This part joins a folding rotor arm to the body of a spraying drone. Datum: arm axis, x outward, z along the hinge pin.

- Body: cradles of 47 mm diameter, from x = -100 inward of the hinge. Two bolts in 8 mm tubes cross the axis at x = -48 and -90. They stand upright, 15° from the pin, their tops leaning away from it.
- Arm: its tongue, 28 mm high over its bushes, swings on a 6 mm pin at (-24, 27). Its inner side lies at y = 11. When open, its 44.5 mm collar butts at x = 26.
- A sleeve on the arm, threaded M48 × 3 inside from x = 0 to 26.5, must pull the collar home.
- A 10.5 mm bundle of power leads runs through the inside, beside the bolts, 11 mm off the axis on the pin's side. It leaves at x = -100 through a rubber bung made for a 37 mm bore.

The rotor lifts 180 N at x = 681. Washed daily; 4,000 a year.

Bending governs: 180 N × 681 mm is 123 N m at x = 0. I make the root a tube with a 37 mm bore for the leads. Its weakest section, the 43.8 mm thread relief with one side slotted, sees about 40 MPa, low for 6061-T6.

A keyhole-shaped extrusion gives barrel and hinge lug in one piece. The ends are turned, which leaves the lug only from x = -36 to -8. A 28.2 mm slot splits it into two ears of 5.9 mm and lets the tongue in with 0.2 mm play. It reaches in to y = 8, 3 mm past the tongue.

The nose carries M48 × 3 from x = 4 to 26 and ends in a flat face. With the sleeve tight, that face and the thread carry the moment, and the pin only guides the fold.

The 8.1 mm bolt holes are drilled 15° off the pin's axis. Anodising protects the part from washing.

The part in build123d (millimetres):

```python
"""Side hinge root."""

from math import radians, sin, tan
from build123d import *

ADD = Mode.ADD
CUT = Mode.SUBTRACT
HINGE_ROLL = 15  # the side arms fold downward as well, and cross
PIN, PIN_D = (-24, 27), 6
SEAT_D, ROOT_BORE, ROOT_END, BUTT = 47, 37, -100, 26
ROOT_BOLTS = (-48, -90)
LIMITER = (5.3, 8)
EXTRUDED_D, EAR_X, EAR_H, LUG_R = 48.6, (-36, -8), 40, 12
TONGUE_H = 26
SLOT_END = -39
SLOT_Y = 8
BUSH_FLANGE = (13, 1)
SLOT_H = TONGUE_H + 2 * BUSH_FLANGE[1] + 0.2
THREAD_D = 48
RELIEF_D = 43.8
RELIEF_X = (-1, 4)


def box(x0, x1, y0, y1):
    return [(x0, y0), (x1, y0), (x1, y1), (x0, y1)]


def lean(height, draft):
    return abs(height) * tan(radians(draft))


def winding(points):
    return 1 if sum(a[0] * b[1] - a[1] * b[0] for a, b in zip(points, points[1:] + points[:1])) > 0 else -1


def sketch(points, plane=Plane.XY, r=0):
    """A polygon with corners of radius r; a third number at a corner is its own radius."""
    points, corners, edges = points[::winding(points)], [], []
    for before, p, after in zip(points[-1:] + points[:-1], points, points[1:] + points[:1]):
        tip, radius = Vector(p[:2]), p[2] if len(p) > 2 else r
        a, b = ((Vector(q[:2]) - tip).normalized() for q in (before, after))
        half = radians(a.get_angle(b)) / 2
        round_off = radius and half < radians(88)
        corners.append([tip + a * radius / tan(half), tip + (a + b).normalized() * (radius / sin(half) - radius), tip + b * radius / tan(half)] if round_off else [tip])
    for corner, following in zip(corners, corners[1:] + corners[:1]):
        edges += [Edge.make_three_point_arc(*corner)] if len(corner) == 3 else []
        edges.append(Edge.make_line(corner[-1], following[0]))
    return Face(Wire(edges)).move(plane.location)


def drafted(points, z0, z1, draft, plane, r=0):
    """The outline at z0, extruded to z1, narrowing by the draft."""
    way = plane.z_dir * (1 if z1 > z0 else -1)
    solid = Solid.extrude(sketch(points, plane.offset(z0), r), way * abs(z1 - z0))
    walls = [face for face in solid.faces() if abs(face.normal_at().dot(way)) < 0.5]
    return solid.draft(walls, Plane(plane.offset(z0).origin, z_dir=way), draft) if draft else solid


def prism(points, z0, z1, draft=0, plane=Plane.XY, r=0, mode=ADD):
    add(drafted(points, z0, z1, draft, plane, r), mode=mode)


def pegs(spots, d, z0, z1, draft=0, plane=Plane.XY, mode=ADD):
    """Round bosses, d across at z0, narrowing to z1 by the draft."""
    ends = [d / 2, d / 2 - lean(z1 - z0, draft)][::1 if z1 > z0 else -1]
    with Locations([plane.location * Pos(x, y, (z0 + z1) / 2) for x, y in spots]):
        return Cone(*ends, abs(z1 - z0), mode=mode) if draft else Cylinder(d / 2, abs(z1 - z0), mode=mode)


def holes(spots, d, z0, z1, draft=0, plane=Plane.XY):
    return pegs(spots, d, z0, z1, draft, plane, CUT)


def turned(profile, plane=Plane.XY, mode=ADD):
    """A profile of (radius, height), revolved about the plane's normal."""
    section = Plane(plane.origin, x_dir=plane.x_dir, z_dir=-plane.y_dir)
    return revolve(sketch(profile, section), Axis(plane.origin, plane.z_dir), mode=mode)


O = [(0, 0)]
ALONG_X = Plane.YZ  # sketch (y, z), height x
ALONG_Y = Plane.XZ  # sketch (x, z), height -y
ROOT_NOSE = [(THREAD_D / 2, EAR_X[1]), (THREAD_D / 2, BUTT - 2), (THREAD_D / 2 - 2, BUTT)]
roll = HINGE_ROLL

r, raw = SEAT_D / 2, EXTRUDED_D / 2
with BuildPart() as root:
    prism(box(10, PIN[1] + LUG_R, -EAR_H / 2, EAR_H / 2), *EAR_X, plane=ALONG_X, r=2)
    turned([(0, ROOT_END), (r - 0.5, ROOT_END), (r, ROOT_END + 0.5), (r, EAR_X[0]), (raw, EAR_X[0]), (raw, EAR_X[1]), *ROOT_NOSE, (0, BUTT)], ALONG_X)
    turned(box(RELIEF_D / 2, 30, *RELIEF_X), ALONG_X, CUT)
    holes(O, ROOT_BORE, ROOT_END, BUTT, plane=ALONG_X)
    prism(box(SLOT_END - 4, BUTT + 12, -SLOT_H / 2, SLOT_H / 2), -SLOT_Y, -50, plane=ALONG_Y, r=6.5, mode=CUT)
    holes([PIN], PIN_D + 0.03, -30, 30)
    holes([(x, 0) for x in ROOT_BOLTS], LIMITER[1] + 0.1, -30, 30, plane=Plane(Rot(roll, 0, 0)))

result = root.part
```
